A network camera hangs upside down from a rail at the robot's front. Design its bracket; a single piece is enough.

Put the datum on the camera screw's axis, at the top of the nylon washer on which the bracket sits. The washer is 18 mm across and 1.6 mm thick. The screw is nylon too, 6.35 mm, because the camera's socket lies on battery minus and the robot's frame mustn't.

The rail's front face is 25.4 mm high and leans back 15 degrees from the vertical. It has two 5 mm holes for 4.8 mm blind rivets, at its mid-height, 18 mm to each side of the screw's plane. They lie 66.8 mm above the datum and 7 mm ahead of it.

The camera weighs 177 g, is 55 mm wide and reaches 88 mm down. Collisions shake it with 40 m/s².

One bend joins the two faces. The foot lies level on the washer and the leg lies flat on the leaning rail, so the angle between them is 75 degrees.

2 mm 5052-H32 sheet, 60 mm wide, takes the bend at an inside radius of 2 mm without cracking. The leg ends 11 mm above the rivets, just short of the rail's top edge. The foot runs 20 mm behind the screw, so it covers the whole washer.

The leg has a window of 36 x 26 mm. The two strips beside it, 24 mm together, are the weakest place: 7 N from the camera at 92 mm gives about 41 MPa, far below the sheet's yield of some 190 MPa.

The screw's hole is 6.6 mm, and at the camera only nylon touches the bracket. All holes are laser-cut in the flat blank.

The part in CadQuery (millimetres):

```python
"""Camera bracket."""

import math
import cadquery as cq

TUBE = 25.4
HALF = TUBE / 2
SHEET = 2
RIVET_HOLE = 5
M6_HOLE = 6.6
FRONT_Y = -320
HOPPER_Z = 1222
HOPPER_SLOPE = 15
UPPER_RAIL_AT = 8
CAMERA_Y = -311
CAMERA_TOP = 1181
CAMERA_BRACKET_W = 60
CAMERA_RIVETS = (-18, 18)


def polar(r, angle):
    return cq.Vector(r * math.cos(math.radians(angle)), r * math.sin(math.radians(angle)))


# x runs rearward from the camera's screw; the upper leg lies on the upper rail's front, and ends 11 above its rivets.
lean = polar(1, 90 - HOPPER_SLOPE)
rivet = (
    cq.Vector(FRONT_Y - CAMERA_Y, HOPPER_Z - CAMERA_TOP)
    + polar(UPPER_RAIL_AT - HALF - SHEET / 2, -HOPPER_SLOPE)
    + lean * TUBE
)
rise = (rivet.y - SHEET / 2) / lean.y  # from the knee to the rivets, along the upper leg
knee = rivet - lean * rise
top = rivet + lean * 11

# from the middle surface to the inner side of the sheet: across the upper leg, and at the knee
across = cq.Vector(lean.y, -lean.x) * (SHEET / 2)
corner = cq.Vector((1 + lean.x) / lean.y, 1) * (SHEET / 2)
inside = knee + corner
outside = knee - corner
profile = [
    (20, 0),
    (20, SHEET),
    (inside.x, inside.y),
    (top + across).toTuple()[:2],
    (top - across).toTuple()[:2],
    (outside.x, outside.y),
]

# A strip of sheet, bent at an inside radius of one thickness.
bracket = (
    cq.Workplane("XZ")
    .polyline(profile)
    .close()
    .extrude(CAMERA_BRACKET_W / 2, both=True)
    .edges(cq.selectors.NearestToPointSelector((inside.x, 0, inside.y)))
    .fillet(SHEET)
    .edges(cq.selectors.NearestToPointSelector((outside.x, 0, outside.y)))
    .fillet(2 * SHEET)
)

screw_hole = cq.Workplane("XY").circle(M6_HOLE / 2).extrude(SHEET)

# the upper leg's middle surface, with y up the leg from the knee
leg = cq.Plane(origin=(knee.x, 0, knee.y), xDir=(0, 1, 0), normal=(lean.y, 0, -lean.x))
rivet_holes = (
    cq.Workplane(leg)
    .pushPoints([(v, rise) for v in CAMERA_RIVETS])
    .circle(RIVET_HOLE / 2)
    .extrude(SHEET, both=True)
)
window = cq.Workplane(leg).center(0, (rise + 11) / 2 - 11 / 2).rect(36, 26).extrude(SHEET, both=True)

result = bracket.cut(screw_hole).cut(rivet_holes).cut(window)
```
